This bracket carries a telescope's barrel on the tilt joint of its stand. The barrel's axis is the datum.

- Barrel: 40 mm outside, 1 mm wall. It has two 3.4 mm holes, 38 degrees to either side of straight down.
- Two M3 x 10 domed screws, heads 5.7 mm across, go in from outside. They must pass right through a nut plate that lies 19 to 15 mm from the axis.
- Tilt bolt: M4, crosswise, 34.5 mm below the axis.
- Fork: slot 6.4 mm wide, cheeks 12 mm wide that rise 5 mm above the bolt; slot floor 15.5 mm below it.
- A leather washer, 10 mm across and 0.45 mm thick when squeezed, lies on each side of the bracket in the slot.
- Tilts at least 45 degrees each way.
- Loads: 30 N down, 12 N sideways at the barrel, 0.4 N m of tilt friction.
- Visible; 600 a year.

Strap and tongue in one piece avoid a joint right where the load passes. I mill it from C360 brass bar and drill it in a jig.

The strap is 10 mm wide and 5 mm thick and wraps 58 degrees to each side, well past the screws. Flats 24.5 mm from the axis seat the heads, so a 10 mm screw ends at 14.5 mm, half a millimetre through the nut plate.

The tongue is 5 mm thick: with two squeezed washers it makes 5.9 mm, and slips into the 6.4 mm slot. It is 10 mm wide to back the washers fully, with R4 corners at its end. Sideways, 12 N acting 29.5 mm above the cheeks gives about 8.5 MPa.

R3 roots spread the stress into the strap. They still clear the cheeks: a cheek's corner swings 7.8 mm from the bolt, where the root has widened by only 0.1 mm, inside the washer's 0.45 mm.

The part in FreeCAD (millimetres):

```python
"""Saddle."""

import math

import FreeCAD as App
import Part
from FreeCAD import Vector

TILT_Z, TILT_HOLE, AXIS_Z = 372, 4.2, 406.5
SADDLE_W, SADDLE_T, SADDLE_ARC, SADDLE_FLAT, TONGUE_T, TONGUE_R, TONGUE_ROOT = 10, 5, 58, 24.5, 5, 4, 3
SADDLE_SCREW_AT = 38
SADDLE_HOLE = 3.4
TONGUE_L = AXIS_Z - TILT_Z
BARREL_D = 40

inside = BARREL_D / 2
outside = BARREL_D / 2 + SADDLE_T
c, s = math.cos(math.radians(SADDLE_ARC)), math.sin(math.radians(SADDLE_ARC))

origin = Vector(0, 0, 0)
z_axis = Vector(0, 0, 1)

# Seen along the barrel, with the tongue toward +x.
z = -SADDLE_W / 2
inner_start = Vector(inside * c, -inside * s, z)
outer_start = Vector(outside * c, -outside * s, z)
outer_end = Vector(outside * c, outside * s, z)
inner_end = Vector(inside * c, inside * s, z)
profile = Part.Wire([
    Part.LineSegment(inner_start, outer_start).toShape(),
    Part.Arc(outer_start, Vector(outside, 0, z), outer_end).toShape(),
    Part.LineSegment(outer_end, inner_end).toShape(),
    Part.Arc(inner_end, Vector(inside, 0, z), inner_start).toShape(),
])
saddle = Part.Face(profile).extrude(Vector(0, 0, SADDLE_W))

# screw seats
seat = Part.makeBox(SADDLE_T, BARREL_D, 2 * SADDLE_W, Vector(SADDLE_FLAT, -BARREL_D / 2, -SADDLE_W))
for way in (SADDLE_SCREW_AT, -SADDLE_SCREW_AT):
    saddle = saddle.cut(seat.rotated(origin, z_axis, way))

# tongue, rooted halfway into the saddle's wall
root = inside + SADDLE_T / 2
tip = TONGUE_L + SADDLE_W / 2
tongue = Part.makeBox(tip - root, TONGUE_T, SADDLE_W, Vector(root, -TONGUE_T / 2, -SADDLE_W / 2))
saddle = saddle.fuse(tongue).removeSplitter()

root_edges = []
for edge in saddle.Edges:
    mid = edge.CenterOfMass
    if abs(mid.x - outside) < 1 and abs(mid.y) < TONGUE_T and abs(mid.z) < 1:
        root_edges.append(edge)
saddle = saddle.makeFillet(TONGUE_ROOT, root_edges)

tip_edges = []
for edge in saddle.Edges:
    mid = edge.CenterOfMass
    if abs(mid.x - tip) < 0.01 and abs(mid.y) < 0.01:
        tip_edges.append(edge)
saddle = saddle.makeFillet(TONGUE_R, tip_edges)

tilt_hole = Part.makeCylinder(TILT_HOLE / 2, 2 * TONGUE_T, Vector(TONGUE_L, -TONGUE_T, 0), Vector(0, 1, 0))
saddle = saddle.cut(tilt_hole)

# radial holes from the axis outward
cross_hole = Part.makeCylinder(SADDLE_HOLE / 2, BARREL_D, origin, Vector(1, 0, 0))
for way in (SADDLE_SCREW_AT, -SADDLE_SCREW_AT):
    saddle = saddle.cut(cross_hole.rotated(origin, z_axis, way))

result = saddle
Part.show(result)
```
